We need 8,000 small anchor posts a year. They work in pairs, 30 mm apart, and hold the hooks of a tension spring that presses a worm into its wheel.

One post of each pair goes into a 3 mm reamed hole through 2 mm steel sheet, with 2 mm free behind it. The other goes into a 3 mm reamed hole 4.5 mm deep in an aluminium casting. Both seats lie at the same height, and both posts should be the same part.

The spring's line runs 6 mm above the seats. Its hooks are 3.5 mm inside, of 0.5 mm wire, and pull with 2.4 N. They must not slip off when the instrument is carried. In assembly a 27 mm gauge is set between the two posts. It is dry inside.

One post has to suit both holes. Its stem is 3.5 mm long: short enough for the blind hole, and it stands only 1.5 mm out behind the sheet. At 3.03 mm it is a press fit in the reamed 3 mm.

A 5 mm collar, 2 mm high, sets the height on either seat. Above it the post is 3 mm thick, which fits the 3.5 mm hook and leaves the gauge its 27 mm at 30 mm spacing. A 4.5 mm head from 8.5 to 10 mm keeps the hook on.

The load is small: 2.4 N x 6 mm at the seat bends the stem with about 5 MPa. Free-cutting brass is ample and turns quickly from bar, with no finish needed.

The part in build123d (millimetres):

```python
"""Spring post."""

import math
from collections import namedtuple
from build123d import *

Turned = namedtuple("Turned", "start outside inside edge", defaults=((), 0.3))


def tan(angle):
    return math.tan(math.radians(angle))


CENTRE = [(0, 0)]
PITCH = {2: 0.4, 2.5: 0.45, 3: 0.5, 4: 0.7, 5: 0.8, 6: 1}
PLATE = 2
SPRING_Z = 8
POST_D = 3
SPRING_POST = Turned(-3.5, [(3.03, 0), (5, 2), (POST_D, SPRING_Z - PLATE + 2.5), (4.5, SPRING_Z - PLATE + 4)], edge=0.2)


def outline(*points):
    """A polygon; a third number rounds that corner."""
    with BuildSketch() as shape:
        Polygon(*[p[:2] for p in points], align=None)
        for x, y, radius in (p for p in points if len(p) > 2):
            fillet(shape.vertices().sort_by_distance((x, y, 0))[0], radius)
    return shape.sketch


def spin(points, spots=CENTRE, plane=Plane.XY, mode=Mode.ADD):
    """Revolves a profile of (radius, z) about the plane's normal at each spot."""
    with BuildPart() as one:
        revolve(Plane.XZ * outline(*points), Axis.Z)
    add([plane.location * Pos(*spot) * one.part.solid() for spot in spots], mode=mode)


def pitch_of(holes):
    return holes.pitch or PITCH[holes.d]


def drilled_depth(holes):
    """How deep the full diameter of the drill goes in a blind hole."""
    return holes.depth + (2 * pitch_of(holes) if holes.kind == "tap" else 1 if holes.kind == "ream" else 0)


def drill_size(holes):
    return round(20 * (holes.d - (pitch_of(holes) if holes.kind == "tap" else 0.2 if holes.kind == "ream" else 0))) / 20


def hole(*sets):
    """Cuts sets of holes. A blind one ends in the drill's point."""
    for h in sets:
        r, core, end = h.d / 2, drill_size(h) / 2, -drilled_depth(h)
        mouth = [(0, 0), (r + h.lead, 0), (r, -h.lead)] if h.lead else [(0, 0), (r, 0)]
        if h.kind == "face":
            profile = [(0, 0), (r, 0), (r, h.depth), (0, h.depth)]
        elif h.kind == "sink":
            profile = [(0, 0), (r, 0), (0, -r)]
        elif h.through or h.kind in ("flat", "bore"):
            profile = mouth + [(r, -h.depth), (0, -h.depth)]
        else:
            profile = mouth + [(r, -h.depth)] + ([(core, -h.depth), (core, end)] if core < r else []) + [(0, end - core / tan(59))]
        spin(profile, h.spots, h.plane, Mode.SUBTRACT)


def contours(piece):
    """The outer and the inner line of a turned piece as (radius, z), both from its start, with the edges broken."""
    def line(steps):
        points, z = [], piece.start
        for *sizes, end in steps:
            points += [p for p in ((sizes[0] / 2, z), (sizes[-1] / 2, end)) if p not in points[-1:]]
            z = end
        return points

    outer = line(piece.outside)
    loop = outer + (line(piece.inside) or [(0, piece.start), (0, outer[-1][1])])[::-1]
    broken = []
    for k, here in enumerate(loop):
        back, on = (Vector(loop[(k + step) % len(loop)]) - Vector(here) for step in (-1, 1))
        size = min(piece.edge, 0.4 * back.length, 0.4 * on.length)
        sharp = here[0] > 0 and back.cross(on).Z < 0 and back.get_angle(on) < 100
        broken.append([tuple(Vector(here) + way.normalized() * size)[:2] for way in (back, on)] if sharp else [here])
    return sum(broken[:len(outer)], []), sum(broken[len(outer):], [])[::-1]


def turn(piece):
    outer, inner = contours(piece)
    spin(outer + inner[::-1])


def turned(piece, *holes):
    with BuildPart() as part:
        turn(piece)
        hole(*holes)
    return part.part


result = turned(SPRING_POST)
```
